A small diaphragm valve for process gas needs a nut to press its bonnet onto the diaphragm rims, which seal the gas from the room. Clamp force is about 7 kN, from 35 N m.

Heights are from the bonnet's shoulder, up positive; everything is on one axis.

- **Body, 316L:** male M25 x 1.5 thread from -13.1 to -2.6, its top 1 mm chamfered.
- **Bonnet, 17-4PH:** the shoulder is the top of a 23.2 mm flange, 2.2 mm thick. Above it the bonnet is 19.94 mm across, up to 8.9. A pin stops it turning.
- **Leak path:** a 1 mm weep hole opens in the bonnet's side at 1.4. Its gas must escape upward to the room.
- **Room:** a 28.6 mm circle, from -13 to 8.9, where a 22 mm shim and the actuator begin.

The valve runs at up to 150 °C. Diaphragms are changed in service, with the actuator off, so the nut must undo with a common spanner. We need 3,000 a year.

The nut must pull 7 kN inside a 28.6 mm circle and still come undone after running hot. It is turned from 304 bar, threaded, and milled for the flats. Thread and shoulder are silver plated, because stainless would gall on the stainless body and bonnet.

At 28 mm outside, 1.5 mm of wall remains around the thread. The weakest section is the 25.2 mm relief: 7,000 / (π/4 × (28² - 25.2²)) = 60 MPa, well within 304. The relief is 2.5 mm long, so the threading tool runs out before the shoulder.

A full hexagon 26.6 mm across flats would measure 30.7 mm over its corners, too wide. Six shallow flats on the round take a 27 mm spanner instead. They sit above the shoulder, where 3.15 mm of wall backs them; over the thread only 0.8 mm would remain. They run out at the top, so a socket drops on.

The 20.3 mm upper hole clears the bonnet by 0.18 mm all round, and the nut ends 0.3 mm below the shim. Leaking gas escapes that way.

CAD program (build123d, mm):

```python
"""Bonnet nut. z = 0 is its lower end, up positive; the bonnet's shoulder is at z = 9.4."""

from build123d import *

NUT_M = 25
EDGE = 0.2
OUTER_D = 28
NUT_H = 18
FLAT_H = 8
NUT_AF = 26.6  # for a 27 mm spanner
NUT_SHOULDER, NUT_RELIEF, NUT_HOLE = 9.4, 2.5, 20.3


def relief(major):
    """Diameter of the relief of a female thread."""
    return major + 0.2


def turned(profile, mode=Mode.ADD):
    """Revolves a half section of (diameter, z) points about z."""
    with BuildSketch(Plane.XZ) as section:
        Polygon(*[(d / 2, z) for d, z in profile], align=None)
    revolve(section.sketch.faces(), Axis.Z, mode=mode)


def groove(inner, outer, low, high):
    turned([(inner, low), (outer, low), (outer, high), (inner, high)], Mode.SUBTRACT)


def circles(part, d, z):
    """The round edges of one diameter at one height."""
    return part.edges().filter_by(GeomType.CIRCLE).filter_by(lambda e: abs(e.radius - d / 2) + abs(e.arc_center.Z - z) < 1e-3)


with BuildPart() as p:
    turned([(NUT_M, 0), (OUTER_D, 0), (OUTER_D, NUT_H), (NUT_HOLE, NUT_H), (NUT_HOLE, NUT_SHOULDER), (NUT_M, NUT_SHOULDER)])
    chamfer(circles(p, OUTER_D, 0) + circles(p, OUTER_D, NUT_H), EDGE)
    chamfer(circles(p, NUT_HOLE, NUT_SHOULDER), EDGE)
    groove(NUT_HOLE, relief(NUT_M), NUT_SHOULDER - NUT_RELIEF, NUT_SHOULDER)
    with BuildSketch(Plane.XY.offset(NUT_H)):
        Circle(OUTER_D)
        RegularPolygon(NUT_AF / 2, 6, major_radius=False, rotation=30, mode=Mode.SUBTRACT)
    extrude(amount=-FLAT_H, mode=Mode.SUBTRACT)

result = p.part
```
